Piston rod of a small air gripper; it pulls two levers through a cross pin.

- Datum: the cross pin's axis with the rod fully forward. Distances run rearward, and the stroke is 5.5 mm rearward.
- Cross pin: hardened, 3 mm, 8 mm long, held firmly in the rod.
- Lever forks: one above and one below the rod's centre, their inner faces 2.8 mm apart.
- Guide: 8 mm reamed hole from 8.15 to 12.95 mm. Its lip seal starts at 9.65 mm and must always run on a full round surface.
- Piston: 8 mm socket with its floor at 14.05 mm, held by an M3 screw from behind. Air must not leak past the screw; a 3 x 1 O-ring is available.
- Pull: up to 106 N.
- Room ahead of the pin: 4 mm.
- Greased, 5 to 60 °C, ten million cycles; 1,200 a year.

A round rod for the seal and a flat end for the levers call for turning first and milling second. Stainless 303 cuts well and keeps the seal surface free of rust. The diameter is ground to 7.97 mm where the seal runs.

The front is a tongue 2.5 mm thick, which leaves 0.15 mm to each fork. It ends 3.5 mm behind the pin. At full stroke that shoulder reaches 9.0 mm, still 0.65 mm short of the seal, so the lip never meets the flats.

The pin hole is reamed to 2.98 mm for a press fit. The section beside it is (7.97 - 3) x 2.5 = 12 mm², so 106 N gives only 9 MPa.

The rear end has an M3 thread, 5.5 mm deep. Around its mouth a recess of 5.4 x 0.8 mm squeezes the 1 mm O-ring against the piston and the screw. The rod is 17.05 mm long.

CAD program (build123d, mm):

```python
"""Rod. Along z from the tongue's nose."""

import math
from build123d import *

M3, M4, M5 = 3, 4, 5
PITCH = {M3: 0.5, M4: 0.7, M5: 0.8}
TAP_DRILL = {M3: 2.5, M4: 3.3, M5: 4.2}
RUN_OUT = 3  # pitches of drilled hole under a thread
DRILL_POINT = 140
MOUTH = 0.15  # chamfer on the mouths of holes
LEAD_IN = 0.3
PIVOT_Y = 7.3
ROD_D = 8
PISTON_STROKE = 5.5
BORE_FLOOR_Y = 17.5
DAMPER_T = 1
PISTON_HUB = 0.7
ROD_SOCKET = 0.8
GLAND_D = 5.4
GLAND_DEPTH = 0.8
PISTON_Y = BORE_FLOOR_Y + DAMPER_T
RUNNING_PLAY = 0.03
DRIVE_PIN_D = 3
PIN_PRESS = 0.02
TONGUE_T, TONGUE_NOSE, TONGUE_LENGTH = 2.5, 3, 6.5
ROD_THREAD = 5.5
DRIVE_PIN_Y = PIVOT_Y - PISTON_STROKE / 2
ROD_Y = DRIVE_PIN_Y - TONGUE_NOSE
ROD_LENGTH = PISTON_Y - PISTON_HUB + ROD_SOCKET - ROD_Y
ON_BASE = (Align.CENTER, Align.CENTER, Align.MIN)


def revolved(*profile):
    """A solid about z from (diameter, z) corners."""
    with BuildPart() as solid:
        with BuildSketch(Plane.XZ):
            with BuildLine():
                Polyline([(d / 2, z) for d, z in profile], close=True)
            make_face()
        revolve(axis=Axis.Z)
    return solid.part


def stepped_hole(*steps, mouth=MOUTH, pointed=True):
    """The room of a hole that goes down from z = 0 in (diameter, depth) steps."""
    first, last = steps[0], steps[-1]
    profile, top = [(0, 0)] + [(first[0] + 2 * mouth, 0)] * bool(mouth), mouth
    for d, depth in steps:
        profile += [(d, -top), (d, -depth)]
        top = depth
    point = last[0] / 2 / math.tan(math.radians(DRILL_POINT / 2)) if pointed else 0
    return revolved(*profile, (0, -top - point))


def tapped_hole(thread, depth):
    return stepped_hole((thread, depth), (TAP_DRILL[thread], depth + RUN_OUT * PITCH[thread]))


with BuildPart() as rod:
    Cylinder((ROD_D - RUNNING_PLAY) / 2, ROD_LENGTH, align=ON_BASE)
    chamfer(rod.edges().filter_by(GeomType.CIRCLE), LEAD_IN)
    with Locations((0, 0, ROD_LENGTH)):
        Hole(GLAND_D / 2, GLAND_DEPTH)
        add(tapped_hole(M3, ROD_THREAD), mode=Mode.SUBTRACT)
    with GridLocations(0, ROD_D + TONGUE_T, 1, 2):
        Box(ROD_D, ROD_D, TONGUE_LENGTH, align=ON_BASE, mode=Mode.SUBTRACT)
    with Locations(Plane.XZ), Locations((0, TONGUE_NOSE)):
        Hole((DRIVE_PIN_D - PIN_PRESS) / 2)

result = rod.part
```
